- Tells an inductive switch that a sliding carriage has reached its home position.
- Datum: the axis of an 8 mm lead screw, where it leaves the carriage's flat front.
- Mounting: two bosses on that front, 8 mm above and below the axis, with the M3 screws that already hold the carriage's nut.
- Switch: 4 mm range. Its sensing face is level, 15.5 mm below the axis, and reaches from 7.5 mm behind the carriage's front to 20.5 mm ahead of it at home. Looking ahead, the face lies from 1 to 11 mm to the right of the axis, against a flat wall that runs along the travel 11 mm from the axis.
- Motion: 20 mm/s along the screw, which turns and must not be touched.
- No load. Damp outdoor air.
- 2,400 a year.

An inductive switch sees magnetic steel best and loses range on aluminium. The air is damp, so I choose 430 stainless: magnetic, and it needs no coating.

The flag is one strip, 17 mm wide and 1 mm thick, with a single bend. The upright part lies on the two bosses under the nut's own screws, in 3.4 mm holes. Between them a 9 mm hole leaves 0.5 mm round the turning screw.

Below, the strip turns forward into a tab that runs parallel to the travel, ending 12 mm ahead of the bosses. Its underside is 13.5 mm below the axis, so it passes 2 mm above the switch, half the range. That leaves room for errors in height both ways only if enough steel lies over the switch: the 4 mm range is rated on a steel plate three times as wide and long, 12 mm square, over the middle of the face. A 14 mm strip, even about the screw, would reach 7 mm to the side, over only 6 of the face's 10 mm and 7 of that plate's 12. If the range fell in step with the width, to 4 x 7/12 = 2.3 mm, a flag 0.4 mm too high would go unseen. So the strip reaches 10 mm on the switch's side (-X in the program) and 7 mm on the other. It covers 9 mm of the face's width, lacks only 2 mm of that plate's, and clears the wall by 1 mm. By the same measure the range is 4 x 10/12 = 3.3 mm, which leaves 1.3 mm for a flag that sits high and 2 mm for one that sits low.

Laser cutting and one fold suit this volume without a stamping tool, and tumbling takes off the burr.

The part in FreeCAD (millimetres):

```python
"""Home flag. Lies on the nut's bosses, round the lead screw."""

import math

import FreeCAD as App
import Part
from FreeCAD import Vector

SCREW_D = 8
NUT_HOLES = 16
FLAG_W, FLAG_T, FLAG_DROP, FLAG_L = 17, 1, 13.5, 12  # passes 2 mm over the switch
FLAG_REACH = 10  # from the screw's axis to the edge on the switch's side, -X; clears the wall by 1 mm
CLEAR = {3: 3.4, 4: 4.5, 5: 5.5, 6: 6.6, 8: 9}


def folded(x, line, thickness):
    """The section of a sheet folded square along a middle line, with inside radii of one thickness."""
    (end, level), (foot, _), (_, top) = line
    t = thickness
    low, high = level - t / 2, level + t / 2
    outer, inner = foot - t / 2, foot + t / 2
    y, z = inner + t, high + t  # centre of the bend
    c = math.sqrt(0.5)

    def bend(radius):
        return Part.Arc(
            Vector(x, y - radius, z),
            Vector(x, y - radius * c, z - radius * c),
            Vector(x, y, z - radius),
        ).toShape()

    def straight(a, b):
        return Part.LineSegment(Vector(x, *a), Vector(x, *b)).toShape()

    edges = [
        bend(2 * t),
        straight((y, low), (end, low)),
        straight((end, low), (end, high)),
        straight((end, high), (y, high)),
        bend(t),
        straight((inner, z), (inner, top)),
        straight((inner, top), (outer, top)),
        straight((outer, top), (outer, z)),
    ]
    return Part.Face(Part.Wire(edges))


foot = FLAG_T / 2 - FLAG_DROP
section = folded(-FLAG_REACH, [(NUT_HOLES / 2 + 4, FLAG_T / 2), (foot, FLAG_T / 2), (foot, FLAG_L)], FLAG_T)
flag = section.extrude(Vector(FLAG_W, 0, 0))
for y, d in ((-NUT_HOLES / 2, CLEAR[3]), (0, CLEAR[SCREW_D]), (NUT_HOLES / 2, CLEAR[3])):
    flag = flag.cut(Part.makeCylinder(d / 2, FLAG_T, Vector(0, y, 0)))

result = flag
Part.show(result)
```
